- A winding key for finger and thumb, in full view on a clockwork toy.
- It sits on the end of a shaft 2.5 mm square with 0.4 mm corners, and must never come off.
- Seen from the frame's middle, its grip on the shaft starts at 32.5 mm, and the shaft ends at 39.5 mm.
- Full winding torque: 0.15 N m.
- While turning, nothing may pass 17 mm from the shaft's axis, or it strikes the table. Nothing may reach beyond 62 mm from the frame's middle, because of the gift box.
- Dry indoor use, handled daily.
- Two on each toy, 100,000 a year.

Fingers want width. The bow is 32.6 mm across, close to what the table allows, and 12 mm deep. Pressing 8 mm either side of the axis takes 150 / 16 = 9 N.

At this volume a stamped key is cheapest, if one strip can make both bow and socket. The neck is folded to a V, and two flaps are crimped round the shaft over its last 7 mm. The closed socket is 2.46 mm inside, so it grips.

The weakest place in torsion is the flat neck, 6 mm wide. In 0.9 mm steel it bears 150 / (0.3 × 6 × 0.9²) = 103 MPa. In 0.5 mm sheet it would see over 300 MPa and twist for good. Two eyes are pierced in the bow. Nickel plating suits the handling.

CAD program (CadQuery, mm):

```python
"""Key. The socket lies along X from its mouth; its two flaps are crimped round the shaft."""

import math
import cadquery as cq

TIGHT = 0.04  # metal on metal, and square holes


def polar(r, angle):
    return cq.Vector(r * math.cos(math.radians(angle)), r * math.sin(math.radians(angle)))


SQUARE = 2.5
SQUARE_R = 0.4
KEY_T = 0.9
SOCKET_L, SOCKET_SLANT, SEAM = 7, 2, 0.1
NECK_END, BOW_X, BOW_DROP = 10.5, 16.5, 0.9
BOW_HALF, LOBE_Y, NIB_HALF, NIB_FROM, NIB_TO = 6, 8.2, 2.8, 14.5, 16.3
WAIST, CHEEK, THROAT = 3.8, (4.3, 2), (-4.8, 3.8)
THROAT_R, NIB_ROOT_R = 0.6, 1
EYE_TIPS, EYE_BACK = ((1, 12), (-0.4, 2.5)), (-1.9, 7)
PUPIL_ENDS, PUPIL_BACK = ((2.5, 8.9), (1.7, 4.6)), (-0.9, 6.8)
DENT_X, DENT_W, DENT_DEPTH = 5, 0.9, 0.2


def stations(start, heading, run):
    """Point and heading at the ends and middles of a run of straights (a length) and bends (radius, angle to the left)."""
    at, marks = cq.Vector(start), []
    for move in run:
        if isinstance(move, tuple):
            radius, angle = move
            inward = math.copysign(90, angle)
            centre = at + polar(radius, heading + inward)
            marks.append([(centre - polar(radius, heading + inward + angle * f), heading + angle * f) for f in (0, 0.5, 1)])
        else:
            marks.append([(at, heading), (at + polar(move, heading), heading)])
        at, heading = marks[-1][-1]
    return marks


def trail(start, heading, run, aside=0.0):
    """The points of each span of such a run, or of its parallel to the left."""
    return [[(p + polar(aside, h + 90)).toTuple()[:2] for p, h in mark] for mark in stations(start, heading, run)]


def strip(x, start, heading, run, thickness):
    """The section at x of a bent strip whose middle line is that run."""
    left, right = (trail(start, heading, run, side * thickness / 2) for side in (1, -1))
    end = [left[-1][-1], right[-1][-1]]
    section = cq.Workplane("YZ", origin=(x, 0, 0)).moveTo(*left[0][0])
    for _, *onward in left + [end] + [span[::-1] for span in right[::-1]]:
        section = section.threePointArc(*onward) if len(onward) == 2 else section.lineTo(*onward[0])
    return section.close()


SOCKET_FLAT = SQUARE - 2 * SQUARE_R
SOCKET_R = SQUARE_R + (KEY_T - TIGHT) / 2  # middle line of the socket's corners
RIDGE = SOCKET_FLAT / math.sqrt(2) + SOCKET_R
NECK_HALF = SOCKET_FLAT + SOCKET_R * math.pi / 2


def neck_run(fold):
    """Start, heading and run across the neck of a key: fold 1 is the socket's V, and 0 is flat."""
    def bend(angle):
        return (SOCKET_R / fold, angle * fold) if fold else SOCKET_R * math.radians(angle)

    ridge = (0, -BOW_DROP - (RIDGE - BOW_DROP) * fold)
    edge, heading = stations(ridge, 0, [bend(45), SOCKET_FLAT, bend(45)])[-1][-1]
    return cq.Vector(-edge.x, edge.y), -heading, [bend(45), SOCKET_FLAT, bend(90), SOCKET_FLAT, bend(45)]


NECK_STATIONS = [(SOCKET_L + (NECK_END - SOCKET_L) * k / 3, 1 - k / 3) for k in range(4)]


def upright(x, y):
    """Selects the upright edge at a corner of the bow."""
    return cq.selectors.NearestToPointSelector((x, y, 0))


def key_bow():
    """The figure-eight with its nibs and two eyes, about its own middle."""
    neck = NECK_END - BOW_X
    # the waist's arc leaves the middle line square
    dx, dy = CHEEK[0] - WAIST, CHEEK[1]
    waist_r, half_turn = (dx**2 + dy**2) / (2 * dx), math.atan2(dx, dy)
    waist_mid = (WAIST + waist_r * (1 - math.cos(half_turn)), waist_r * math.sin(half_turn))
    half = (
        cq.Workplane("XY")
        .moveTo(WAIST, 0)
        .lineTo(neck, 0)
        .lineTo(neck, NECK_HALF)
        .lineTo(*THROAT)
        .threePointArc((-BOW_HALF, LOBE_Y), (-NIB_HALF, NIB_FROM))
        .lineTo(-NIB_HALF, NIB_TO)
        .lineTo(NIB_HALF, NIB_TO)
        .lineTo(NIB_HALF, NIB_FROM)
        .threePointArc((BOW_HALF, LOBE_Y), CHEEK)
        .threePointArc(waist_mid, (WAIST, 0))
        .close()
        .extrude(KEY_T / 2, both=True)
    )
    half = half.edges(upright(-NIB_HALF, NIB_TO) + upright(NIB_HALF, NIB_TO)).fillet(0.6)
    half = half.edges(upright(*THROAT)).fillet(THROAT_R)
    half = half.edges(upright(-NIB_HALF, NIB_FROM) + upright(NIB_HALF, NIB_FROM)).fillet(NIB_ROOT_R)
    eye = (
        cq.Workplane("XY")
        .moveTo(*EYE_TIPS[0])
        .threePointArc(EYE_BACK, EYE_TIPS[1])
        .lineTo(*PUPIL_ENDS[1])
        .threePointArc(PUPIL_BACK, PUPIL_ENDS[0])
        .close()
        .extrude(KEY_T, both=True)
        .edges("|Z")
        .fillet(0.35)
    )
    return half.cut(eye).mirror("XZ", union=True)


crimped = True

flap = [(SOCKET_R, 45), SOCKET_FLAT, (SOCKET_R, 45 - math.degrees(SEAM / 2 / SOCKET_R))] if crimped else [NECK_HALF - SEAM / 2]
start, heading, vee = neck_run(1)

top = RIDGE + KEY_T / 2 if crimped else NECK_HALF
slant = (
    cq.Workplane("XZ")
    .polyline([(SOCKET_L + SOCKET_SLANT, -top), (SOCKET_L + SOCKET_SLANT, top), (SOCKET_L - SOCKET_SLANT, top)])
    .close()
    .extrude(2 * top, both=True)
)
side = strip(0, (RIDGE, 0), 90, flap, KEY_T).extrude(SOCKET_L).cut(slant)
neck = cq.Solid.makeLoft([strip(x, *neck_run(fold), KEY_T).val() for x, fold in NECK_STATIONS])

key = (
    strip(0, start, heading, vee, KEY_T)
    .extrude(SOCKET_L)
    .union(side)
    .union(side.mirror("XZ"))
    .union(cq.Workplane(obj=neck))
    .union(key_bow().translate((BOW_X, 0, -BOW_DROP)))
)
if crimped:
    dent = cq.Workplane("XY").box(DENT_W, 2 * SQUARE, 2 * DENT_DEPTH).translate((DENT_X, 0, -(SQUARE - TIGHT) / 2 - KEY_T))
    for angle in (-45, 45):
        key = key.cut(dent.rotate((0, 0, 0), (1, 0, 0), angle))

result = key
```
